- One of two side plates that carry a drone's retracting leg; this one also carries the servo. 3,000 a year.
- Positions are (outboard from the aircraft's centre, height over ground), in mm.
- Frame beam: M3 threads at (48, 365), (66, 365) and (87.5, 360.5).
- Spacer sleeves to the other plate, 6 mm across with M3 threads: at the leg's pivot (88, 320.3) and at (146, 367).
- A 12 mm rail passes through at (77.5, 364) without touching.
- Crank axis at (99, 346). Its plain bush is 12 mm across and 3 mm long under an 18 mm flange, and is pressed in.
- The servo's output is on the crank axis. Its four M2.5 screws arrive at 84.35 and 133.85 outboard, heights 341 and 351.
- In a hard landing the crank pulls this plate inboard with 470 N and the pivot pushes it outboard with 450 N.
- Room: nothing above 374 or inboard of 40.

The plate has to hold two axes at a fixed distance while about 460 N pushes each in the opposite direction, and everything it carries bolts on flat. So it is a plain plate, laser-cut from 6061-T6, with no bends.

The bush's 3 mm body sets the thickness. The landing load then presses on 12 x 3 mm of seat, 470 / 36 = 13 MPa, which is low for this alloy. The seat is reamed in a jig after cutting, because a laser edge is too rough for a press fit. The same jig drills the four servo holes, tapped M2.5, so the servo needs no nuts behind the plate.

Beam and sleeve screws pass through 3.3 mm holes. The rail gets 12.5 mm, which leaves 0.25 mm all round. The outline runs from the beam down round the leg's pivot and up to the outer sleeve, and a three-cornered window takes out metal between beam and pivot.

The part in CadQuery (millimetres):

```python
"""Servo plate."""

import math
import cadquery as cq

SIDES = (1, -1)
CLEAR = {2: 2.3, 2.5: 2.8, 3: 3.3, 4: 4.2}


def cos(angle):
    return math.cos(math.radians(angle))


LOWER_Z = 374
LEG_L = 348
SPLAY = 28
PAD_D = 26
RAIL_X = 77.5
RAIL_D = 12
UPPER_RAIL_Z = 364
LEG_PIVOT = (88, PAD_D / 2 + LEG_L * cos(SPLAY))
SERVO_AT = (99, 346)
SIDE_T = 3
BEAM_Z = 356.5
BEAM_IN = 43
BEAM_SIDE_SPOTS = [(48, 365), (66, 365), (87.5, 360.5)]
SIDE_PLATE = [(BEAM_IN, LOWER_Z, 1), (BEAM_IN, BEAM_Z, 6), (82, 312, 8), (108, 312, 6), (152, 338, 4), (152, LOWER_Z, 3)]
SLEEVE_SPOTS = [LEG_PIVOT, (146, 367)]
SERVO_MID = 10.1
SERVO_SPOTS = [(SERVO_MID + 24.75 * a, 5 * b) for a in SIDES for b in SIDES]
BUSH_D = 12


def outline(corners, thickness):
    """A plate through the corners, rounded where a radius is given."""
    body = cq.Workplane("XY").polyline([c[:2] for c in corners]).close().extrude(thickness)
    for x, y, radius in (c for c in corners if len(c) == 3):
        body = body.edges(cq.selectors.NearestToPointSelector((x, y, thickness / 2))).fillet(radius)
    return body


plate = outline(SIDE_PLATE, SIDE_T).cut(outline([(56, 351, 2), (78, 326, 2), (78, 351, 2)], SIDE_T))

result = (
    plate.faces(">Z")
    .workplane(origin=(0, 0, 0))
    .pushPoints(BEAM_SIDE_SPOTS + SLEEVE_SPOTS)
    .hole(CLEAR[3])
    .pushPoints([(RAIL_X, UPPER_RAIL_Z)])
    .hole(RAIL_D + 0.5)
    .pushPoints([SERVO_AT])
    .hole(BUSH_D)
    .pushPoints([(SERVO_AT[0] + x, SERVO_AT[1] + y) for x, y in SERVO_SPOTS])
    .hole(2.5)
)
```
